Two parallel cranks of 138 mm throw lift a robot's upper arm, and one pin joins their ends. Only one crank is driven; the other merely turns in a bearing. All distances run from the pin's middle, the same on both sides.

- Cranks: aluminium, from 20 to 29 mm, each with a 14.00 mm bore. The pin must hold them parallel and in line as one rigid piece.
- Couplers: a ball bearing outside each crank, 12 mm bore and 5 mm wide, from 31 to 36 mm. Its inner ring may have no play and must not walk off.
- Each coupler loads its bearing with up to 530 N, in both directions.
- Up to 48 N m may have to pass through the pin to the undriven crank.

150 a year.

The pin steps down outward, so everything goes on from the ends. Between the cranks it is 18 mm in diameter, and its shoulders at 20 mm set their distance. If the full 48 N m crosses as torsion, the thinner crank seats see 16 × 48 000 / (π × 14³) = 89 MPa, modest for 42CrMo4.

The crank seats are 14.04 mm, a press of 0.04 mm without a key, so the joint has no play. Friction alone doesn't hold 48 N m in aluminium; this is the weak spot. In crank ends 28 mm across, the press gives about 90 MPa. At a friction of 0.15 that holds 0.15 × 90 × π × 14² × 9 / 2 = 37 400 N mm, or 37 N m, which is 11 N m too little. So each joint has a hardened dowel of 4 × 26 mm, from the crank's end straight through the pin at 24.5 mm, in a hole drilled and reamed through both after pressing. The cranks' designer is asked for the same hole, 4 mm wide and 26 mm deep, in the middle of each crank's end. Even without the press, the dowel sees 48 000 / 14 = 3430 N in each of two sections, or 273 MPa, which it bears. Its inner end lies 5 mm deep in the crank and presses there with 3430 / (4 × 5) = 172 MPa, about a third of what 7075-T6 yields at. At the edge of its hole the pin's 89 MPa can rise fourfold, to 356 MPa; quenched and tempered bar of this size yields at 750 MPa. The threaded holes for the caps are 10 mm deep and end 0.5 mm short of the dowel's hole. Only the drill's point may break into it, on the axis, where the dowel carries next to nothing. The caps' screws go in 8 mm. A torque test must still prove the joint.

A sharp edge at the start of the crank seats would shave the aluminium and loosen the press. So they begin with a taper, from 13.8 mm at 31 mm to 14.04 mm at 29.5 mm, just outside the crank.

The taper's thin end, at 31 mm, forms the shoulder for the bearing, 0.9 mm high. Its seat is 12.01 mm, tight in the inner ring. The pin ends at 37 mm, 1 mm past the ring, with an M5 thread in each end for a cap. The tight seat holds the bearing, and the cap would catch it after 1 mm.

All but the dowels' holes is turned from quenched and tempered bar in two chuckings.

The model, in FreeCAD:

```python
"""Crank pin."""

import FreeCAD as App
import Part
from FreeCAD import Vector

NEAR, FAR = 1, -1
SIDES = (NEAR, FAR)

LEAD_IN = 0.4
TIGHT = 0.01
BEARINGS = {"688": (8, 16, 5, 10.6), "6801": (12, 21, 5, 14.9), "6001": (12, 28, 8, 17.1), "6804": (20, 32, 7, 23.8), "6805": (25, 37, 7, 28.8)}
PIN_D = 12
PRESS = 0.04
LINK_T = 6
CRANK_Z, CRANK_T = 20, 9
COUPLER_Z = 30
CRANK_PIN_D, PIN_BODY_D = 14, 18
COUPLER_SEAT = COUPLER_Z + LINK_T - BEARINGS["6801"][2]
PIN_END = COUPLER_Z + LINK_T + 1
TAPER_FROM, TAPER_D = CRANK_Z + CRANK_T + 0.5, 13.8   # it leads the crank's bore onto its seat
DOWEL_D, DOWEL_Z = 4, CRANK_Z + CRANK_T / 2
THREAD_DEPTH = 10                                     # ends short of the dowel's hole


def spindle(*steps):
    """A turned piece from steps (diameter, z from, z to), with a lead-in at each end."""
    points = [(d / 2, z) for d, z0, z1 in steps for z in sorted({z0, z1})]
    (r0, z0), (r1, z1) = points[0], points[-1]
    points = [(0, z0), (r0 - LEAD_IN, z0), (r0, z0 + LEAD_IN), *points[1:-1], (r1, z1 - LEAD_IN), (r1 - LEAD_IN, z1), (0, z1), (0, z0)]
    profile = Part.Face(Part.makePolygon([Vector(r, 0, z) for r, z in points]))
    return profile.revolve(Vector(0, 0, 0), Vector(0, 0, 1), 360)


# From the body outward; the step without length is the thin end of the taper
rises = [(CRANK_PIN_D + PRESS, CRANK_Z, TAPER_FROM), (TAPER_D, COUPLER_SEAT, COUPLER_SEAT), (PIN_D + TIGHT, COUPLER_SEAT, PIN_END)]

crank_pin = spindle(*[(d, -z1, -z0) for d, z0, z1 in rises[::-1]], (PIN_BODY_D, -CRANK_Z, CRANK_Z), *rises)
holes = [Part.makeCylinder(5 / 2, THREAD_DEPTH, Vector(0, 0, side * PIN_END), Vector(0, 0, -side)) for side in SIDES]
# The dowels' holes run along the cranks, here x; they are drilled and reamed with the cranks pressed on
holes += [Part.makeCylinder(DOWEL_D / 2, 2 * CRANK_PIN_D, Vector(-CRANK_PIN_D, 0, side * DOWEL_Z), Vector(1, 0, 0)) for side in SIDES]

result = crank_pin.cut(holes)
Part.show(result)
```
